A drone's spray tank has a plain opening in a flat pad. It needs a frame that carries the lid, its hinge and its catch. The pad slopes 10° down toward the catch. Datum: the opening's centre, x along the hinge; z = 0 lies 3.2 mm above the pad, the height of the squeezed gasket.
- Opening: 118 x 90 mm, with corners cut by 22 mm. Keep it free for the filling hose.
- Fixing: six M4 rivet nuts at (±73, ±26) and (0, ±58). Their flanges are 9 mm across and 0.8 mm high.
- The gasket must not be squeezed below 3.2 mm.
- The lid's gasket seals on a rim round the opening at z = 15. The lid is 196 x 168 mm.
- Pins of 4 mm, 72 mm long: the hinge at y = 93, z = 15, and the catch at y = -100, z = 9. Lid and catch fit between supports at x = ±34.
- A 1.2 mm spring leg needs an anchor near the catch.
- Fertiliser and pesticide; 500 a year.

Rim, hinge and catch supports must keep their places to each other, so I make them one injection moulding. PP resists the chemicals.

It is a shallow tray the size of the lid, with a 3 mm floor and walls of about 3 mm, so that it cools evenly. An inner wall follows the opening up to z = 15 and gives the lid's gasket its seat. The outer wall keeps dirt away from it. All walls are drafted.

Two 6 mm holes in the floor at (±50, -76) drain the tray. Without them, about 30 ml of spilt pesticide can stand between the two walls at the catch's side, up to the spring's hole and close to the hand that opens the lid. The holes clear the gasket, which ends at y = -69, and they need no slides.

Six feet under the floor stand 2.4 mm high. With the nuts' 0.8 mm flanges that makes 3.2 mm, so the screws tighten on solid plastic and the gasket keeps its thickness.

Pairs of ears, 3.6 mm thick, carry the two pins. Their holes are drilled to 3.9 mm, which grips the 4 mm pins; moulding them would take slides. A 1.5 mm hole in the wall by the catch takes the spring's leg.

The part in build123d (millimetres):

```python
"""Filler collar."""

import math
from functools import cache
from build123d import *

DOWN = (Align.CENTER, Align.CENTER, Align.MAX)
BOTH = (1, -1)
CLEAR = {3: 3.4, 4: 4.5, 5: 5.5, 6: 6.6, 8: 9, 12: 12.5}
GASKET_FITTED = 3.2
LID_L = 196
LID_W = 168
LID_CORNER = 34
LID_RIM = 15
LID_WALL = 3
MOUTH = (118, 90, 22)
NECK_SCREWS = [(73, 26), (73, -26), (-73, 26), (-73, -26), (0, 58), (0, -58)]
RIVET_FLANGE = (9, 0.8)
DRAINS, DRAIN_D = [(50, -76), (-50, -76)], 6  # at the tray's low side, outside the gasket
LID_HINGE = (93, 15)
LID_CATCH = (-100, 9)
LUG_X = 34
LUG_T = 3.6
CATCH_BACK = 5
LID_PIN_SEAT = 3.9
CATCH_WIRE, CATCH_COIL_D, CATCH_COIL_L, CATCH_LEGS = 1.2, 7, 20, (21, 13)  # a torsion spring keeps the catch shut


def facing(origin, direction):
    return Location(Plane(origin, z_dir=direction))


def drilled(places, d, depth):
    """Plain holes that run against each place's z."""
    with Locations(*places):
        Cylinder(d / 2, depth, align=DOWN, mode=Mode.SUBTRACT)


def outline(points, radius):
    with BuildSketch() as flat:
        with BuildLine():
            FilletPolyline(*points, radius=radius, close=True)
        make_face()
    return flat.sketch


def octagon(length, width, corner, radius, inset=0.0):
    x, y, c = length / 2 - inset, width / 2 - inset, corner - inset * (2 - math.sqrt(2))
    return outline([(x, y - c), (x - c, y), (c - x, y), (-x, y - c), (-x, c - y), (c - x, -y), (x - c, -y), (x, c - y)], max(radius - inset, 1))


def tapered(shape, z0, z1, inset0, inset1):
    """A drafted prism of a rounded octagon."""
    return loft([Plane.XY.offset(z0) * octagon(*shape, inset0), Plane.XY.offset(z1) * octagon(*shape, inset1)], ruled=True, mode=Mode.PRIVATE)


def lug(x, y0, y1, z0, z1):
    """A drafted ear for a pin, standing in a plane across x."""
    with BuildPart() as ear:
        with BuildSketch(Plane.XY.offset(z0)):
            with Locations((x, (y0 + y1) / 2)):
                Rectangle(LUG_T, abs(y1 - y0))
        extrude(amount=z1 - z0, taper=0.6)
    return ear.part


LID_SHAPE, MOUTH_SHAPE = (LID_L, LID_W, LID_CORNER, 14), (*MOUTH, 10)
GASKET_Z = LID_RIM
SPRING_TIPS = [((CATCH_WIRE - CATCH_COIL_L) / 2, CATCH_COIL_D / 2, -CATCH_LEGS[0]), ((CATCH_COIL_L - CATCH_WIRE) / 2, -CATCH_LEGS[1], CATCH_BACK - CATCH_WIRE / 2 + 0.2)]  # in the collar's wall, and on the catch's tail


@cache
def collar_moulding():
    with BuildPart() as collar:
        add(tapered(LID_SHAPE, 0, LID_RIM, 0, 0.3))
        add(tapered(LID_SHAPE, LID_WALL, LID_RIM + 1, LID_WALL + 0.2, LID_WALL - 0.1), mode=Mode.SUBTRACT)
        add(tapered(MOUTH_SHAPE, 0, GASKET_Z, -LID_WALL - 0.7, -LID_WALL - 0.4))
        add(tapered(MOUTH_SHAPE, -1, GASKET_Z + 1, 0, -0.3), mode=Mode.SUBTRACT)
        for s in BOTH:
            add(lug(s * LUG_X, LID_W / 2 - 2, LID_HINGE[0] + 6, 0, LID_RIM - 0.5))
            add(lug(s * LUG_X, LID_HINGE[0] - 6, LID_HINGE[0] + 5.8, 0, LID_HINGE[1] + 6))
            add(lug(s * LUG_X, 2 - LID_W / 2, LID_CATCH[0] - 6, 0, LID_CATCH[1] + 6))
        with Locations(*NECK_SCREWS):
            Cone(4.3, 4.5, GASKET_FITTED - RIVET_FLANGE[1], align=DOWN)  # feet that stand on the nuts and limit the gasket's squeeze
        drilled([(*p, LID_WALL) for p in NECK_SCREWS], CLEAR[4], LID_WALL + GASKET_FITTED)
        drilled([(*p, LID_WALL) for p in DRAINS], DRAIN_D, LID_WALL)
    return collar.part


@cache
def make_filler_collar():
    with BuildPart() as collar:
        add(collar_moulding())
        drilled([facing((SPRING_TIPS[0][0], -LID_W / 2, LID_CATCH[1] + CATCH_COIL_D / 2), (0, -1, 0))], CATCH_WIRE + 0.3, LID_WALL + 1)
        drilled([facing((50, y, z), (1, 0, 0)) for y, z in (LID_HINGE, LID_CATCH)], LID_PIN_SEAT, 100)
    return collar.part


result = make_filler_collar()
```
